In a chain clamp, two plates side by side form the arm that pulls the chain tight. Design the upper one; its partner mirrors it and will be cut back where yours needs room. Datum: the arm's pivot on the mid-plane between the plates; x forward, y up.

- Pivot: 7 mm rivet, 10.4 kN on the pair.
- Heel at (-23, -29.5): 6 mm rivet, 6 kN.
- Chain anchor at (29, -54): 5 mm rivet, 5.2 kN. A chain link 4 mm thick lies between the plates.
- At pivot and heel the pair turns in forks 8.4 mm wide inside.
- The chain's loose end, 12.6 mm high with 14 mm long pins, must pass between the plates. Its path is at 34° to x, 25 mm from the heel toward the tip.
- A return spring of 1.2 mm wire hooks in on the mid-plane at (-16.5, -9.5), with 65 N.

Outdoor use, 10,000 a year.

Both forks need the pair thin, while the chain needs it wide open in the middle, so the plate is pressed from strip. I use 4 mm C45, hardened and tempered after forming, then zinc plated against rust. Two plates make 8 mm, which leaves 0.2 mm a side in the forks. At the pivot each plate bears 5.2 kN on 7 × 4 mm, or 186 MPa.

Between heel and tip the plate rises to 8.5 mm from the mid-plane. The pair is then 17 mm apart there, 1.5 mm clear of the pins on each side. The creases run at 34°, along the chain's path, with a 6 mm inside radius. Toward the tip the plate comes back to 2.15 mm from the mid-plane, which gives the link 0.15 mm of play a side.

All the rivet holes lie on flats, so they stay round. The spring's 5 mm eye is in a tab sunk by 2 mm, half the plate's thickness. That puts it on the mid-plane, and the spring pulls the arm straight.

CAD program (CadQuery, mm):

```python
"""Upper arm plate. The arm's pivot lies at (150, -0.5, 0), not at the origin; x is forward and y up."""

from math import atan2, cos, radians, sin, tan
import cadquery as cq

arm_pivot = (150, -0.5)
heel_pivot = (127, -30)
anchor = (179, -54.5)
pivot_d = 6
anchor_d = 5
arm_pivot_d = 7  # the pivot's rivet bears the loads from heel and chain together
shoulder = 0.5
seat_play = 0.1
rivet_play = 0.2
plate_t, chain_pin_l, chain_play = 2, 14, 0.15  # laced 2 x 2
inner_half = plate_t + chain_play
arm_t, hump_half = 4, chain_pin_l / 2 + 1.5
crease_angle, creases, hump_bend_r = 34, (10, 18.5, 32, 39), 6  # creases: from the heel's pivot
arm_head = [(160, 9.5, 8.5), (141.5, 7.5, 7), (140.5, -4.5, 2), (128, -4.5, 5.4)]
arm_leg = [(128, -16.5, 8), (115, -33.5, 8), (182.5, -64, 6.9), (189, -51.8, 6.9), (168, -40, 30), (154.5, -26, 14)]
tab_outline, tab_drop, tab_slope = [(115, -7, 0), (135, -18.5, 4), (141, -10, 4), (130, 15, 0), (115, 15, 0)], arm_t / 2, 40
spring_eye, spring_eye_d = (133.5, -10), 5
pivot_eye = (pivot_d + rivet_play,) * 2
arm_holes = [(arm_pivot, arm_pivot_d + rivet_play, arm_pivot_d + rivet_play), (heel_pivot, *pivot_eye),
             (anchor, anchor_d + seat_play, anchor_d - 2 * shoulder + seat_play)]
upper_arm_holes = [*arm_holes, (spring_eye, spring_eye_d, spring_eye_d)]


def step(point, length, angle):
    return (point[0] + length * cos(radians(angle)), point[1] + length * sin(radians(angle)))


def rounded(*corners, plane="XY"):
    """A closed outline from corners (x, y, radius)."""
    path = cq.Workplane(plane)
    for i, (x, y, radius) in enumerate(corners):
        corner = cq.Vector(x, y)
        back = (cq.Vector(*corners[i - 1][:2]) - corner).normalized()
        ahead = (cq.Vector(*corners[(i + 1) % len(corners)][:2]) - corner).normalized()
        half = back.getAngle(ahead) / 2
        start = corner + back * (radius / tan(half))
        path = path.lineTo(start.x, start.y) if i else path.moveTo(start.x, start.y)
        if radius:
            middle = corner + (back + ahead).normalized() * (radius / sin(half) - radius)
            end = corner + ahead * (radius / tan(half))
            path = path.threePointArc((middle.x, middle.y), (end.x, end.y))
    return path.close()


def trimmed(form, side, holes):
    """A pressing, trimmed to its side view and pierced for its rivets."""
    part = form.intersect(side.extrude(20, both=True))
    for centre, near, far in holes:
        part = part.cut(cq.Workplane().center(*centre).circle(far / 2).extrude(20, both=True))
        part = part.cut(cq.Workplane().center(*centre).circle(near / 2).extrude(20))
    return part


def arm_sheet():
    """An arm plate's formed sheet, before it is trimmed."""
    across = cq.Plane(
        origin=(*heel_pivot, 0),
        xDir=(*step((0, 0), 1, crease_angle - 90), 0),
        normal=(*step((0, 0), -1, crease_angle), 0),
    )
    heights = (0, 0, hump_half, hump_half, inner_half, inner_half)
    line = list(zip((-60, *creases, 80), heights))
    under, over = [(*line[0], 0)], [(line[0][0], line[0][1] + arm_t, 0)]
    for a, b, c in zip(line, line[1:], line[2:]):
        before = atan2(b[1] - a[1], b[0] - a[0])
        after = atan2(c[1] - b[1], c[0] - b[0])
        lean, reach = (before + after) / 2, arm_t / 2 / cos((after - before) / 2)
        du, dz = -reach * sin(lean), reach * cos(lean)
        # the inside of each bend has the smaller radius
        inside, outside = hump_bend_r, hump_bend_r + arm_t
        under_r, over_r = (outside, inside) if after > before else (inside, outside)
        under.append((b[0] - du, b[1] + arm_t / 2 - dz, under_r))
        over.append((b[0] + du, b[1] + arm_t / 2 + dz, over_r))
    under.append((*line[-1], 0))
    over.append((line[-1][0], line[-1][1] + arm_t, 0))
    return rounded(*under, *reversed(over), plane=across).extrude(100, both=True)


def sunk(outline):
    """A solid from an outline down to the tab's depth, narrowing with the tab's slope."""
    floor = outline.offset2D(-tab_drop * tan(radians(90 - tab_slope)), "intersection")[0]
    return cq.Solid.makeLoft([outline, floor.moved(cq.Location((0, 0, -tab_drop)))])


def upper_arm_form():
    """Sheet and outline. The spring's tab is sunk to the middle of the arm."""
    tab = rounded(*tab_outline).val()
    underside = tab.offset2D(arm_t * tan(radians(tab_slope / 2)))[0]
    sheet = (
        arm_sheet()
        .union(cq.Workplane(obj=sunk(underside)))
        .cut(cq.Workplane(obj=sunk(tab).moved(cq.Location((0, 0, arm_t)))))
    )
    return sheet, rounded(*arm_head, *arm_leg)


result = trimmed(*upper_arm_form(), upper_arm_holes)
```
